Shaft for a toothed-belt drive. All positions are from the pulley's middle.

- Pulley: aluminium, 39 mm wide, bore 24 mm with a keyway for an 8 x 7 key. It must not work loose under reversing load.
- Bearings: two 6004 (20 bore, 12 wide), inner sides 31 mm either way. Loose sleeves of 24.2 bore fill the room between pulley and bearings.
- Drive end: a clamping hub, bore 20, from 50 to 66 mm. Nothing may reach past 66, where the coupling's elastic spider begins.
- Other end: must stay inside a cover whose outer face is at 48 mm.
- Torque 37.5 N m at most, both ways; belt load on the shaft up to 3000 N; 200 rev/min.
- 80 a year.

Reversing torque would hammer a sliding pulley loose on its key, so the middle is ground to 24.06 mm and the pulley pressed on. The key backs it up: 37.5 N m at 12 mm radius is 3.1 kN, and over the 24 mm of straight flank and 3 mm of height in a 32 mm key that presses the aluminium with 43 MPa.

C45 is strong enough unhardened. With 3000 N midway between bearings 74 mm apart, the moment is 55 N m. Even if the keyed section is counted as only 20 mm round, that is 71 MPa.

The middle ends at 31 mm each way in shoulders for the bearings. The journals are 20.01 mm for a light press. One runs on to 66 mm, so the coupling clamps on the same ground diameter and needs no second key. The other stops at 44 mm, inside the cover. All three seats are ground in one holding, so that they run true to each other.

The part in FreeCAD (millimetres):

```python
"""Pulley shaft."""

import FreeCAD as App
import Part
from FreeCAD import Vector

BEARING_W = 12
JOURNAL = 20
BEARING_Z = 31
SHAFT_D = 24
SHAFT_END = 66
KEY_W = 8
KEY_L = 32


def half_section(outside):
    """For a turned piece: outside is (diameter, z) from the bottom up."""
    points = [Vector(d / 2, 0, z) for d, z in outside]
    points += [Vector(0, 0, outside[-1][1]), Vector(0, 0, outside[0][1])]
    return Part.Face(Part.makePolygon(points + points[:1]))


def turned(outside):
    return half_section(outside).revolve(Vector(0, 0, 0), Vector(0, 0, 1), 360)


def shaft_outline(tail):
    """The journals are k5 for the bearings, the middle a press fit for the pulley."""
    seat, middle = JOURNAL + 0.01, SHAFT_D + 0.06
    return [(seat - 1.6, -tail), (seat, 0.8 - tail), (seat, -BEARING_Z), (middle - 1, -BEARING_Z), (middle, 0.5 - BEARING_Z),
            (middle, BEARING_Z - 0.5), (middle - 1, BEARING_Z), (seat, BEARING_Z), (seat, SHAFT_END - 0.8), (seat - 1.6, SHAFT_END)]


PULLEY_SHAFT = shaft_outline(BEARING_Z + BEARING_W + 1)
KEY_DEEP = 4
outline = PULLEY_SHAFT

shaft = turned(outline)

y = SHAFT_D / 2 - KEY_DEEP
r = KEY_W / 2
h = KEY_L / 2 - r
slot = Part.Wire([
    Part.LineSegment(Vector(r, y, -h), Vector(r, y, h)).toShape(),
    Part.Arc(Vector(r, y, h), Vector(0, y, h + r), Vector(-r, y, h)).toShape(),
    Part.LineSegment(Vector(-r, y, h), Vector(-r, y, -h)).toShape(),
    Part.Arc(Vector(-r, y, -h), Vector(0, y, -h - r), Vector(r, y, -h)).toShape(),
])
shaft = shaft.cut(Part.Face(slot).extrude(Vector(0, 2 * KEY_DEEP, 0)))

result = shaft
Part.show(result)
```
